A thumb-operated slider locks the lever of a server drive tray. Datum: right end of the tray's front block (x), its front face (y), mid-height (z); mm.

- Recess for the thumb piece: x -13.3 to 0, 11.4 high, 1.6 deep.
- Spring trough behind it: x -10.5 to 0, 3.9 high, floor y 5.4.
- Two slots: x -10.4 to -2.15, z 2.9 to 5 above and below centre. They open behind a ledge at y 6.6, with room to y 8.
- Coil spring: 3.5 outside, 2.8 inside, axis y 3.45, 7.5 long as fitted from the trough's left end. It pushes right with 2 N.
- Lever's stud: axis x 5.2, shank 5.2, head 9 across, y 5.3 to 6.2 when shut. It arrives from the front and must lock by itself.
- Travel 2.5 left. A tug puts 47 N on the lock.
- 200,000 yearly, fitted by hand without fasteners.

Acetal slides well on other plastics and bears the strain of snapping in, so the slider is one moulding.

Its tooth reaches 1.5 mm over the stud's head, and 2.5 mm of travel clears it by 1 mm. The rear of the tooth is square, so a tug does not push it aside. The front is a 60° ramp, by which the arriving head moves the slider. The tooth runs 0.1 mm off the trough's floor, which keeps the slider from tipping.

Two legs, 5.5 mm wide, hook behind the ledge by about 0.5 mm. Snapping in strains them by about 1.5 x 1.35 x 0.5 / 5.3² = 3.6%, once. Their outer faces slope in by 0.45 mm, so that the tips have room to spread in the slots.

A 2.6 mm spigot centres the spring. The thumb pad stands 0.7 mm proud and is dished, which leaves ridges to push against.

The model, in FreeCAD:

```python
"""Latch, at rest. x runs from the pad's right edge, 0.2 left of the brief's datum; y and z are the brief's."""

from math import radians, tan
import FreeCAD as App
import Part
from FreeCAD import Vector

GAP = 0.2
FRONT_D = 8
CATCH_Y = 5.3
PAD_L, PAD_H, PAD_BOW, PAD_FRONT, PAD_BACK = 10.6, 10.4, 2.6, -0.7, 1.5
DISH_X, DISH_H, DISH_BOW, DISH_DEPTH = -6.9, 8.4, 2, 0.7
CRESCENT, CRESCENT_W, CRESCENT_DEPTH = [(-7.5, -3.6), (-8.8, 0), (-7.5, 3.6)], 1.5, 0.5
TOOTH_X, TOOTH_H, TOOTH_TIP, RAMP = 2.4, 3.5, 0.5, 60
SEAT_X, SPIGOT_D, SPIGOT_L = -2.8, 2.6, 1.8                          # for the spring
TROUGH_BACK = 6.6
LEG_X, LEG_W, LEG_Z, BARB = -2, 5.5, 3.1, 0.7
LEG_ROOT, LEG_TIP = 1.35, 0.9                                        # the tips clear the slots while the barbs pass
BARB_Y = TROUGH_BACK + GAP
COIL_Y = 3.45


def edges_along_y(shape, x):
    """The edges that run along y at x."""
    return [e for e in shape.Edges if e.BoundBox.YLength > 0.1 and abs(e.CenterOfMass.x - x) < 1e-4]


def edges_at_y(shape, y):
    """The edges that lie in the plane at y."""
    return [e for e in shape.Edges if abs(e.BoundBox.YMin - y) < 1e-4 and abs(e.BoundBox.YMax - y) < 1e-4]


def thumb_shape(tip, end, height, bow, front, back):
    """The pad's outline, from y = front to back: square at x = end, bowed out to x = tip."""
    top_tip = Vector(tip + bow, front, height / 2)
    top_end = Vector(end, front, height / 2)
    bottom_end = Vector(end, front, -height / 2)
    bottom_tip = Vector(tip + bow, front, -height / 2)
    outline = Part.Wire([
        Part.LineSegment(top_tip, top_end).toShape(),
        Part.LineSegment(top_end, bottom_end).toShape(),
        Part.LineSegment(bottom_end, bottom_tip).toShape(),
        Part.Arc(bottom_tip, Vector(tip, front, 0), top_tip).toShape(),
    ])
    shape = Part.Face(outline).extrude(Vector(0, back - front, 0))
    return shape.makeFillet(height / 4, edges_along_y(shape, tip + bow))


def crescent_shape(depth):
    """The crescent's outline at a depth; its walls lean in by 35 degrees."""
    start, middle, end = [Vector(x, PAD_FRONT + depth, z) for x, z in CRESCENT]
    spine = Part.Wire([Part.Arc(start, middle, end).toShape()])
    return spine.makeOffset2D(CRESCENT_W / 2 - depth * tan(radians(35))).Wires[0]


# Thumb pad: a dish and a crescent leave two ridges
pad = thumb_shape(-PAD_L, 0, PAD_H, PAD_BOW, PAD_FRONT, PAD_BACK)
pad = pad.makeFillet(0.6, edges_along_y(pad, 0))
pad = pad.makeFillet(0.4, edges_at_y(pad, PAD_FRONT))
dish_floor = PAD_FRONT + DISH_DEPTH
dish = thumb_shape(DISH_X, 2, DISH_H, DISH_BOW, PAD_FRONT - 1, dish_floor)
dish = dish.makeChamfer(DISH_DEPTH, edges_at_y(dish, dish_floor))    # 45 degree walls, up to the pad's front
crescent = Part.makeLoft([crescent_shape(0), crescent_shape(CRESCENT_DEPTH)], True, True)
pad = pad.cut(dish).cut(crescent)

# Spring seat with its spigot, and tooth, ramped in front and square behind
ramp = CATCH_Y - TOOTH_TIP - PAD_BACK
tooth_points = [
    (SEAT_X, PAD_BACK), (TOOTH_X - ramp / tan(radians(RAMP)), PAD_BACK), (TOOTH_X, PAD_BACK + ramp),
    (TOOTH_X, CATCH_Y), (SEAT_X, CATCH_Y), (SEAT_X, PAD_BACK),
]
tooth = Part.Face(Part.makePolygon([Vector(x, y, -TOOTH_H / 2) for x, y in tooth_points]))
tooth = tooth.extrude(Vector(0, 0, TOOTH_H))
spigot = Part.makeCone(
    SPIGOT_D / 2, SPIGOT_D / 2 - SPIGOT_L * tan(radians(5)), SPIGOT_L,
    Vector(SEAT_X, COIL_Y, 0), Vector(-1, 0, 0),
)

# Two barbed legs hook behind the trough
leg_points = [
    (PAD_BACK, LEG_Z), (BARB_Y, LEG_Z), (BARB_Y, LEG_Z - BARB), (BARB_Y + GAP, LEG_Z - BARB),
    (FRONT_D - GAP, LEG_Z + 0.1), (FRONT_D - GAP, LEG_Z + LEG_TIP), (PAD_BACK, LEG_Z + LEG_ROOT),
    (PAD_BACK, LEG_Z),
]
leg = Part.Face(Part.makePolygon([Vector(LEG_X, y, z) for y, z in leg_points]))
leg = leg.extrude(Vector(-LEG_W, 0, 0))
other_leg = leg.mirror(Vector(0, 0, 0), Vector(0, 0, 1))

result = pad.multiFuse([tooth, spigot, leg, other_leg]).removeSplitter()
Part.show(result)
```
